- Yearly need: 5,000.
- This pinion drives the output gear of a high-torque servo: 43 teeth, module 0.4, 20 degrees, no shift, at 11.2 mm centres. Reduction about 3.6 to 1.
- Datum: the shim under the pinion, z up. The output gear's teeth span z -0.8 to 4.2.
- It is turned by a wheel whose underside is at z 5.1. The wheel's web is 1.2 mm thick, with a hole of 12 tooth-shaped slots, 5.08 mm across.
- A fixed thrust face lies above, at z 6.4.
- It runs on a hardened 1.8 mm pin with about 0.02 mm of play.
- 1.65 N m at stall, for moments; 0.6 N m running, in both directions, greased.

Twelve teeth of module 0.4 suit both the ratio and the slots. With 43 teeth the plain centres would be 11.0 mm; a shift of +0.5 adds the missing 0.2 and keeps the small teeth from being undercut. The tips are 6.0 mm across.

The pinion meshes over 4.2 mm. At stall the force is 1.65 / 0.00244 = 676 N, so the roots see 676 / (4.2 x 0.4 x 0.35) = 1,150 MPa. That calls for case-hardened 16MnCr5, and is for moments only.

- The teeth are 5.1 mm long, up to the wheel's underside.
- The last 1.2 mm is turned down to 5.1 mm across and pressed 0.02 tight into the wheel. Its flanks key the torque.
- Hobbed alone, the teeth stay full right up to the wheel.
- The bore is 1.82 mm, reamed before hardening and lapped afterwards. The wall under the teeth is 1.19 mm.
- Total length 6.3 mm, 0.1 short of the thrust face.

CAD program (CadQuery, mm):

```python
"""Third pinion, drawn upside down: the turned-down end stands on z = 0, and the end that runs on the shim is at z = 6.3."""

import math
import cadquery as cq


class Gear:
    def __init__(self, module, teeth, shift, backlash=0.01):
        self.module = module
        self.teeth = teeth
        self.shift = shift
        self.backlash = backlash  # taken off each tooth

    @property
    def tip_d(self):
        return self.module * (self.teeth + 2 + 2 * self.shift)

    @property
    def root_d(self):
        return self.module * (self.teeth - 2.5 + 2 * self.shift)


THIRD_PINION = Gear(0.4, 12, 0.5)
PRESSURE_ANGLE = 20
EDGE = 0.1  # broken edges
PIN_B_D = 1.8
IDLER_PLAY, END_PLAY = 0.02, 0.05  # of the gears on their pins
SHIM_T = 0.2
THIRD_STUB_D = 5.1
FIRST_PINION_TOP = 28.75
THIRD_PINION_Z = FIRST_PINION_TOP + END_PLAY + SHIM_T
THIRD_Z, THIRD_H = 34.1, 2
DISH_DEPTH = 0.8


def polar(radius, degrees):
    return radius * math.cos(math.radians(degrees)), radius * math.sin(math.radians(degrees))


def half_tooth(gear, radius):
    """Half the angle, in degrees, that an involute tooth fills at this radius."""
    alpha = math.radians(PRESSURE_ANGLE)
    pitch_r = gear.module * gear.teeth / 2
    thickness = gear.module * (math.pi / 2 + 2 * gear.shift * math.tan(alpha)) - gear.backlash
    here = math.acos(min(1, pitch_r * math.cos(alpha) / radius))
    return math.degrees(thickness / (2 * pitch_r) + math.tan(alpha) - alpha - math.tan(here) + here)


def tooth_gaps(gear, height):
    """The gaps that the hob cuts; one tooth stands on +X."""
    pitch = 360 / gear.teeth
    foot, top = gear.root_d / 2 + 0.2 * gear.module, gear.tip_d / 2 + 0.05 * gear.module
    radii = [foot + (top - foot) * k / 5 for k in range(6)]
    near = [polar(r, half_tooth(gear, r)) for r in radii]
    far = [polar(r, pitch - half_tooth(gear, r)) for r in radii]
    gap = (
        cq.Workplane("XY")
        .moveTo(*near[0])
        .spline(near[1:], includeCurrent=True)
        .lineTo(*polar(top + gear.module, pitch / 2))
        .lineTo(*far[-1])
        .spline(far[-2::-1], includeCurrent=True)
        .threePointArc(polar(gear.root_d / 2, pitch / 2), near[0])
        .close()
        .extrude(height)
        .val()
    )
    return cq.Workplane("XY").polarArray(0, 0, 360, gear.teeth).eachpoint(lambda loc: gap.moved(loc))


def section(*corners):
    """Half section of a round piece, from (diameter, height) corners."""
    return cq.Workplane("XZ").polyline([(d / 2, z) for d, z in corners]).close()


def pinion_profile(gear, face, stub_d, stub_l):
    """Blank of an idler pinion, its stub on z = 0."""
    top = stub_l + face
    return [(0, 0), (stub_d - 2 * EDGE, 0), (stub_d, EDGE), (stub_d, stub_l), (gear.tip_d, stub_l),
            (gear.tip_d, top - EDGE), (gear.tip_d - 2 * EDGE, top), (0, top)]


THIRD_PINION_BLANK = pinion_profile(THIRD_PINION, THIRD_Z - THIRD_PINION_Z, THIRD_STUB_D, THIRD_H - DISH_DEPTH)
gear = THIRD_PINION
blank = THIRD_PINION_BLANK
pin_d = PIN_B_D

result = (
    section(*blank)
    .revolve(360, (0, 0, 0), (0, 1, 0))
    .faces("<Z")
    .workplane()
    .hole(pin_d + IDLER_PLAY)
    .edges(cq.selectors.RadiusNthSelector(0))
    .chamfer(EDGE)
    .cut(tooth_gaps(gear, blank[-1][1]))
)
```
